Fixed axle of an underwater track drive; motor behind, planetary gears on its end. Datum: z outward from the hull's face.
- Hull: 8 mm plate, hole 132.4; eight M8 on 148, first at 22.5°.
- Motor flange at z −8: SAE A, 82.55 pilot 6 high, O-ring 82 × 2, two M12 on 106.4 at 90°.
- Shaft coupling, 36 across, to z 54; sun gear, 22 over its tips, passes outward.
- Seal holder: bore 70, from z 12.
- Two taper bearings, bore 50, z 41 to 99, then a 1 mm shim.
- Fixed planet carrier at z 100: three M6 at 60° and three 8 × 20 coiled pins at 0°, all on 36; pins 11 deep.
- Compensator: G1/8, hull side, on 114 at 45°, joined to the gear oil.
- Load: 600 N·m from the carrier; 9.9 kN track pull at z 77.
- 80 a year.

Each pin carries 600 / (3 × 0.018) = 11 kN and presses on 8 × 11 mm of its hole at 126 MPa. Only 2.5 mm of wall is left inside the pin holes and 3 mm outside. That calls for quenched and tempered 42CrMo4, turned from bar and then drilled.

The weakest section is at z = 41, where the 50 mm seat surrounds the 38 mm coupling pocket. The track's pull bends it with 9,900 × 36 / 8,180 = 44 MPa, and the torque adds 37 MPa of shear.

The pocket ends at z = 56. From there a 23 mm bore lets the sun gear through and keeps metal for pins and screws. A 164 × 12 mm flange takes the hull screws, and a 132 mm pilot centres it. The compensator's port meets a radial hole drilled from the flange's rim into the pocket; a screw plugs its outer end.

The model, in FreeCAD:

```python
"""Spindle."""

import FreeCAD as App
import Part
from FreeCAD import Vector

X, Y, Z = Vector(1, 0, 0), Vector(0, 1, 0), Vector(0, 0, 1)
G18, G14, G12, G34 = 9.728, 13.157, 20.955, 26.441  # ISO 228 pipe threads
GLAND_THREAD = 16  # M16 x 1.5
PITCH = {3: 0.5, 4: 0.7, 5: 0.8, 6: 1, 8: 1.25, 10: 1.5, 12: 1.75, GLAND_THREAD: 1.5, G18: 0.907, G14: 1.337, G12: 1.814, G34: 1.814}
CORE = {3: 2.5, 4: 3.3, 5: 4.2, 6: 5, 8: 6.8, 10: 8.5, 12: 10.2, GLAND_THREAD: 14.5, G18: 8.8, G14: 11.8, G12: 19, G34: 24.5}
CLEAR = {3: 3.4, 4: 4.5, 5: 5.5, 6: 6.6, 8: 9, 10: 11, 12: 13.5}
TIGHT = 0.02
TUB_T = 8
SPINDLE_PILOT, SPINDLE_PCD, SPINDLE_FLANGE, SPINDLE_L, CONE_SEAT, COUPLING_POCKET, SUN_WAY = 132, 148, 12, 100, 41, 56, 23
HUB_BEARING = (50, 90, 21.75, 20, 17, 20, 9.4, 15.996, 14.12, -127.99, 143.474)  # 30210: bore, outside, width, cone, cup; rollers, their size, angles, apex and reach
HOLDER_SEAT = 70
OIL_WAY_PCD = 114
OIL_WAY_ANGLE = 45
CARRIER_PCD = 36
DOWEL_D = 8
SAE_PILOT = 82.55
SAE_BOLTS = 106.4


def polar(angle, radius, z):
    """The place at a radius and height, turned about the part's axis."""
    return App.Placement(Vector(0, 0, 0), App.Rotation(Z, angle)) * App.Placement(Vector(radius, 0, z), App.Rotation())


def circle(count, diameter, start=0, z=0):
    return [polar(start + 360 * k / count, diameter / 2, z) for k in range(count)]


FLIP = App.Placement(Vector(0, 0, 0), App.Rotation(X, 180))


def revolved(points):
    face = Part.Face(Part.makePolygon(points + points[:1]))
    return face.revolve(Vector(0, 0, 0), Z, 360)


def Profile(*points):
    """A round piece from half its section, through points (diameter, z), or (diameter, z, c) where the corner has a chamfer."""
    p, out = [Vector(q[0] / 2, 0, q[1]) for q in points], []
    for k, q in enumerate(points):
        if len(q) > 2:
            out += [p[k] + (n - p[k]).normalize() * q[2] for n in (p[k - 1], p[(k + 1) % len(p)])]
        else:
            out.append(p[k])
    return revolved(out)


def Bore(place, *steps):
    """A round hole down from the given place, through points (diameter, depth); it starts 1 mm above the surface."""
    points = [Vector(0, 0, 1), Vector(steps[0][0] / 2, 0, 1)] + [Vector(d / 2, 0, -z) for d, z in steps]
    if steps[-1][0]:
        points.append(Vector(0, 0, -steps[-1][1]))
    return revolved(points).transformed(place.toMatrix())


def Through(place, d, depth):
    return Bore(place, (d, depth))


def Tapped(place, d, depth, drilled=None):
    """A blind thread; its core is drilled three pitches deeper, or to the depth given."""
    drilled = drilled or depth + round(3 * PITCH[d])
    return Bore(place, (d, depth), (CORE[d], depth), (CORE[d], drilled), (0, drilled + 0.3 * CORE[d]))


OIL_WAY_PORT = polar(OIL_WAY_ANGLE, OIL_WAY_PCD / 2, -TUB_T) * FLIP
OIL_WAY = polar(OIL_WAY_ANGLE, 164 / 2, SPINDLE_FLANGE / 2) * App.Placement(Vector(0, 0, 0), App.Rotation(Y, 90))
OIL_WAY_L = 64

bore, pilot = HUB_BEARING[0] + TIGHT, SAE_PILOT + 0.05  # an O-ring lies in the pilot's mouth
spindle = Profile(
    (SPINDLE_PILOT, -TUB_T, 1), (SPINDLE_PILOT, 0), (164, 0, 0.5), (164, SPINDLE_FLANGE, 1), (HOLDER_SEAT, SPINDLE_FLANGE), (HOLDER_SEAT, CONE_SEAT, 1),
    (bore, CONE_SEAT), (bore, SPINDLE_L, 0.4), (SUN_WAY, SPINDLE_L, 0.5), (SUN_WAY, COUPLING_POCKET, 0.5), (38, COUPLING_POCKET), (38, -1.5, 0.5), (pilot, -1.5),
    (pilot, 2.6 - TUB_T), (pilot + 3.2, 2.6 - TUB_T), (pilot + 3.2, -TUB_T, 0.3))

holes = [Through(place, CLEAR[8], SPINDLE_FLANGE) for place in circle(8, SPINDLE_PCD, 22.5, SPINDLE_FLANGE)]
holes += [Through(place, 12, SPINDLE_FLANGE + TUB_T) for place in circle(2, SAE_BOLTS, 90, SPINDLE_FLANGE)]
holes += [Tapped(place, 6, 13) for place in circle(3, CARRIER_PCD, 60, SPINDLE_L)]
for place in circle(3, CARRIER_PCD, 0, SPINDLE_L):  # dowels carry the planet carrier's torque
    holes.append(Bore(place, (DOWEL_D, 12), (7.8, 12), (7.8, 14), (0, 16.3)))
# the compensator's port, and the plugged way from it to the gears' oil
holes.append(Tapped(OIL_WAY_PORT, G18, 10, TUB_T + SPINDLE_FLANGE / 2))
holes.append(Tapped(OIL_WAY, 8, 11, OIL_WAY_L))

for hole in holes:
    spindle = spindle.cut(hole)

result = spindle
Part.show(result)
```
